Design the last pinion of a toy's walking drive. It must also be one half of an overload clutch that slips at 24 mN·m and catches again by itself.

Measure from the gearbox face at one end of a fixed 2 mm steel pin, on which the pinion turns at about 290 rpm.

- From 3 to 6 mm it drives two gears of 44 teeth, module 0.5, 20°, profile shift −0.3. Their axes are 14.05 mm away.
- The driving wheel turns on the same pin. Its centre starts at 14.8 mm, and three springy tongues, 120° apart, reach back from it to 8.5 mm. Each has an inward nose with 45° flanks, whose tip rests 2.65 mm from the axis. The tongues supply the spring; this part supplies what they grip.

The teeth are greased, the clutch stays dry. One per toy.

Module and centre distance leave room for 12 teeth. That few would be undercut, so the profile is shifted by +0.3, which the mating gears' −0.3 balances. The teeth are 3.4 mm wide and overlap the 3 mm gears on both sides. At slip the tooth force is 24 mN·m / 3 mm = 8 N, shared by two meshes.

For the clutch, a 6 mm hub has six notches, 0.4 mm deep with 45° flanks. The noses ride out under overload in either direction and drop in again after 60°. The hub ends at 9.7 mm, so the tongues grip it over 1.2 mm. Beyond it a 4 mm sleeve clears the noses and runs on to the wheel, to keep the spacing.

Acetal suits teeth, dry slipping and a steel pin, and it moulds complete, with the teeth in one half of the tool and the notched hub in the other. The bore is 2.1 mm in the middle and opens slightly toward both ends.

The model, in build123d:

```python
"""Crank pinion. The pin lies along z. The gearbox face is at z = 0.3, so heights here are 0.3 more than in the brief."""

from math import acos, cos, degrees, pi, radians, sin, tan
from build123d import *

DRAFT = 0.7
CLOSE = 0.1
LEAD_IN = 0.3
PIN_BORE = 2.1
MODULE = 0.5
SHIFT = 0.3
RED_Z = 12
MOTOR_X = 16
RED_END = 20.8
YOKE_X = (1.6, 4.4)
CHEEK = YOKE_X[1] + CLOSE  # from the middle of the two driven gears to the gearbox face
CLUTCH_R, NOTCH, CLUTCH_WEB, TONGUE = 3, 0.4, 1.1, (2.4, 0.7, 7.3)  # the hub and its notches' depth; a tongue's width, thickness and length
TONGUES = 3
Z = Vector(0, 0, 1)
CUT = Mode.SUBTRACT


def polar(r, angle):
    return r * cos(radians(angle)), r * sin(radians(angle))


def post(at, way, d, length, draft=DRAFT):
    """A round boss, peg or core pin, d across at its start; it narrows by the draft."""
    plane, tip = Plane(at, z_dir=way), d / 2 - length * tan(radians(draft))
    return Solid.make_cone(d / 2, tip, length, plane) if draft else Solid.make_cylinder(d / 2, length, plane)


def turned(points, plane=Plane.XY):
    """A solid of revolution about the plane's z axis from (radius, height) corners."""
    return plane.location * Solid.revolve(Face(Wire.make_polygon([(r, 0, z) for r, z in points])), 360, Axis.Z)


def both_sides(half):
    """The corners of a symmetric outline, from those with positive y."""
    return [*half, *[(x, -y) for x, y in reversed(half) if y]]


def teeth(count, shift, module=MODULE, tip=None, root=1.2, backlash=0.06):
    """An involute gear's face, 20 degrees, with a tooth on +x. Pinions have shortened tips."""
    r, angle = module * count / 2, radians(20)
    tip = tip or (0.8 if shift > 0 else 1.0)
    base, top, foot = r * cos(angle), r + module * (tip + shift), r - module * (root - shift)
    pitch_half = (module * (pi / 2 + 2 * shift * tan(angle)) - backlash) / (2 * r) + tan(angle) - angle

    def flank(radius, k, side):
        roll = acos(min(base / radius, 1))
        return polar(radius, degrees(2 * pi * k / count + side * (pitch_half - tan(roll) + roll)))

    low, edges = max(base, foot), []
    for k in range(count):
        for side in (-1, 1):
            edges.append(Edge.make_three_point_arc(*(flank(radius, k, side) for radius in (low, (low + top) / 2, top))))
            if foot < low:
                edges.append(Edge.make_line(flank(foot, k, side), flank(low, k, side)))
        edges += [Edge.make_line(flank(top, k, -1), flank(top, k, 1)), Edge.make_line(flank(foot, k, 1), flank(foot, k + 1, -1))]
    return Face(Wire.combine(edges)[0])


def toothed(count, shift, z0, z1, **form):
    return Solid.extrude(Pos(0, 0, z0) * teeth(count, shift, **form), (0, 0, z1 - z0))


def clutch_hub(start, wheel_at, wheel_high):
    """The notched hub that the tongues' tips grip, and a sleeve up to the wheel."""
    top, floor = wheel_at + wheel_high - CLUTCH_WEB - TONGUE[2] + 1.2, CLUTCH_R - NOTCH
    with BuildPart() as hub:
        with BuildSketch(Plane.XY.offset(start)):
            Circle(CLUTCH_R)
            with PolarLocations(0, 2 * TONGUES):
                Polygon(*both_sides([(floor + 1, 1.17), (floor, 0.17)]), align=None, mode=CUT)
        extrude(amount=top - start)
        add(post((0, 0, top), Z, 4, wheel_at - top - 0.05))
    return hub.part


RED_WHEEL = RED_END - 5.7
RED_HIGH = 2.1
PINION_HUB = 8.5

start = RED_END - MOTOR_X - CHEEK
with BuildPart() as gear:
    add([post((0, 0, 3.1), -Z, 4, 3.1 - start), toothed(RED_Z, SHIFT, 3.1, 6.5), post((0, 0, 6.5), Z, 7.2, PINION_HUB - 6.5, -DRAFT)])
    add(clutch_hub(PINION_HUB, RED_WHEEL, RED_HIGH))
    r, long = PIN_BORE / 2, RED_WHEEL - 0.05
    add(turned([(0, start), (r + 0.25, start), (r + 0.05, start + LEAD_IN), (r, long / 2 - 2.9), (r, long / 2 + 2.9), (r + 0.05, long), (0, long)]), mode=CUT)  # the bore opens toward both ends

result = gear.part
```
